A breaker's spring can be charged by pumping a hand lever. The lever turns a 20 mm shaft one way through a drawn-cup roller clutch, 26 outside and 16 long. This part joins lever and clutch.

Measure along the shaft from the face of the bearing housing beside it. The lever is a 6 mm steel plate with a hole of 30, lying from 17.5 to 23.5. A coupling that turns with the shaft begins at 23.8. Pillars leave a radius of 33 free round the shaft; over the first 7 mm, screw heads and other parts beside the housing leave only 20.

Charging takes up to 14 N m at this shaft. The clutch has a thin shell: it needs a stiff, round seat over its whole length, or it slips. Lever and hub must never work loose from each other. 3,000 a year, indoors.

The joint to the lever has to last, so I weld it, and that asks for a weldable steel: S355, turned from bar.

The hub is 36 outside. A 29.9 spigot, 6 long, fills the lever's hole, and the shoulder behind it sets the lever square at 17.5. Hub and spigot together are 23.2 long, with 0.3 clear at each end.

The clutch's seat is 25.97, a press fit, and 16 deep, so the shell is backed over its full length by a 5 mm wall. The weld would pull a finished seat out of round. I therefore turn it undersize and bore it to size once the lever is on, and with it the narrower bore behind, which lies right under the weld.

Behind the seat the bore narrows to 20.1. That step stops the clutch when it is pressed in, and the remaining 7 mm of bore steady the lever on the shaft.

At 14 N m the weld round the spigot carries 14,000/15 = 930 N. It fills the 1 mm chamfer at the spigot's end and must be ground flush, or the bead rubs on the coupling 0.3 away. That leaves a throat of about 0.7, and 930/(π × 30 × 0.7) = 14 MPa, which is little for S355.

CAD program (CadQuery, mm):

```python
"""Lever hub. It holds the hand lever's roller clutch; z = 0 is its face toward the bearing housing, 0.3 from the brief's datum, and z runs toward the lever."""

import cadquery as cq

TIGHT = 0.03
RIGHT_IN = -70
INPUT_D = 20
INPUT_SEAT = 26
CLUTCH_L = 16
END_PLAY = 0.3
HOUSING_L = 12.5
RIGHT_END = RIGHT_IN - HOUSING_L - END_PLAY
HAND_Y = -100
HAND_T = 6
HAND_EYE = 30
CLUTCH_HUB = 36


def half_section(*corners):
    """Corners (radius, z) of a round piece."""
    return cq.Workplane("XZ").polyline(corners).close()


stock = 0

long, r, spigot, seat, bore = RIGHT_END - HAND_Y, CLUTCH_HUB / 2, HAND_EYE / 2 - 0.05, (INPUT_SEAT - TIGHT) / 2, INPUT_D / 2 + 0.05
hub = half_section(
    (seat + 0.5, 0),
    (r - 0.5, 0),
    (r, 0.5),
    (r, long),
    (spigot, long),
    (spigot, long + HAND_T - 1),
    (spigot - 1, long + HAND_T),
    (bore, long + HAND_T),
    (bore, CLUTCH_L),
    (seat - stock, CLUTCH_L),
    (seat - stock, 0.5 + stock),
).revolve(360, (0, 0, 0), (0, 1, 0))

result = hub
```
